- Cover for the rotor of a benchtop blood centrifuge. It keeps 24 glass tubes down and, at standstill, shows their packed cells from 0 to 100% in 2% steps.
- Heights start at the floor of the rotor's slots. Tubes 1.2 to 1.8 mm across lie there, from 11 to 86 mm radius. Blood starts at 82 mm radius and runs inward for 46 to 60 mm.
- Rotor: a centring cone, 17 mm radius at height 0 and 18.8 mm at 3.6 mm; a rim of 88.5 mm inside radius, 7 mm high; a rubber strip inside it from 86 mm radius, 4 mm high.
- Knob: an 18 mm spigot, with a 28 mm shoulder and a retaining ring 2.8 mm below it. Tightened, it presses with about 170 N (0.4 N m on M12). Slackened, it lets a fingertip turn the cover.
- Speed 11,000 rpm; about 5 g mm of unbalance stops the machine.
- Blood, detergent, 70% ethanol; 5 to 40 °C.
- 3,000 a year.

Blood columns differ in length, so the scale has to stretch. Its lines are spirals: nearly one turn of the cover shrinks the full scale from 60 to 46 mm. They lie on the underside, 2.5 mm nearer the tubes than the top face, which reduces parallax. Spirals are lopsided, so they are only 0.05 mm deep to limit unbalance. Six radial index lines are on top.

Polycarbonate is clear and tough. The edge runs at 101 m/s, and as a free ring would carry 1,200 × 101² = 12 MPa. Ethanol resistance is to be tested. The cover is injection moulded through its centre, so the melt spreads evenly, then drilled to 18.5 mm. That leaves 0.25 mm round the spigot, and the cone does the centring.

The cone ends 2 mm above the slot floor, so 1.8 mm tubes fit beneath but their inner ends can't climb out.

The 2.5 mm plate meets the rubber strip, and its top lies 0.5 mm below the rotor's rim. A lip therefore rises 3 mm above the rim for the fingertip.

The part in build123d (millimetres):

```python
"""Reader cover. It lies within the rotor's rim, which a fingertip holds while the reader is turned by its lip.
Here z = 0 is the plate's underside, 4 mm above the floor of the rotor's slots."""

from build123d import *

HUB_Z = 134
HUB_H = 24
SLOT_Z = HUB_H
GUTTER_Z = 20
STRIP_H = 8
SEAT_R, SEAT_SLOPE = 17, 0.5  # the cone that centres the cover
COVER_Z, COVER_R, COVER_T, COVER_HOLE = HUB_Z + GUTTER_Z + STRIP_H, 88, 2.5, 18.5
SCALE_ZERO, SCALE_LONG, SCALE_SHORT, SCALE_STEP, SCALE_DEPTH = 82, 60, 46, 2, 0.05  # deeper spirals would unbalance the cover
CUT = Mode.SUBTRACT


def outline(*corners):
    """A face through corners (x, y) or (x, y, radius)."""
    with BuildSketch() as sketch:
        add(Face(Wire.make_polygon([c[:2] for c in corners])))
        for x, y, radius in (c for c in corners if len(c) == 3):
            fillet(sketch.vertices().sort_by_distance((x, y, 0))[0], radius)
    return sketch.face()


def turned(*corners, arc=360):
    """A profile (r, z) revolved about z; an arc lies evenly about -y."""
    return Solid.revolve(Plane.XZ * outline(*corners), arc, Axis.Z).rotate(Axis.Z, -90 - arc / 2)


def seat_r(z):
    return SEAT_R + SEAT_SLOPE * (z - SLOT_Z)


def spiral(percent):
    """A line of the reader; every tenth of the column is bold."""
    half = 0.125 if percent % 10 else 0.25
    radii = {a: SCALE_ZERO - percent / 100 * (SCALE_LONG + (SCALE_SHORT - SCALE_LONG) * a / 350) for a in range(0, 351, 14)}
    left, right = [Edge.make_spline([Vector(r + side, 0).rotate(Axis.Z, a) for a, r in radii.items()]) for side in (-half, half)]
    return Face(Wire([left, right, *[Edge.make_line(left @ k, right @ k) for k in (0, 1)]]))


drilled = True

under, cone, lip, depth = COVER_Z - HUB_Z, 2, COVER_T + 3.5, 0.15
with BuildPart() as cover:
    add(turned((0, 0), (COVER_R, 0), (COVER_R - 0.1, lip, 0.6), (COVER_R - 1.9, lip, 0.6), (COVER_R - 2, COVER_T), (0, COVER_T)))
    # a cone that seats in the rotor and keeps the capillaries' inner ends in their slots
    add(turned((SEAT_R - 0.6, 0), (SEAT_R - 0.4, -cone), (seat_r(under - cone), -cone), (seat_r(under), 0)))
    # the reader: six index lines, and spirals on the face next to the capillaries
    with Locations((0, 0, COVER_T)), PolarLocations(SCALE_ZERO - SCALE_LONG / 2, 6, start_angle=22.5):
        Box(SCALE_LONG + 3, 0.5, 2 * depth, mode=CUT)
    if drilled:
        Hole(COVER_HOLE / 2)

result = cover.part.cut(Compound([Solid.extrude(spiral(percent), (0, 0, SCALE_DEPTH)) for percent in range(0, 101, SCALE_STEP)]))
```
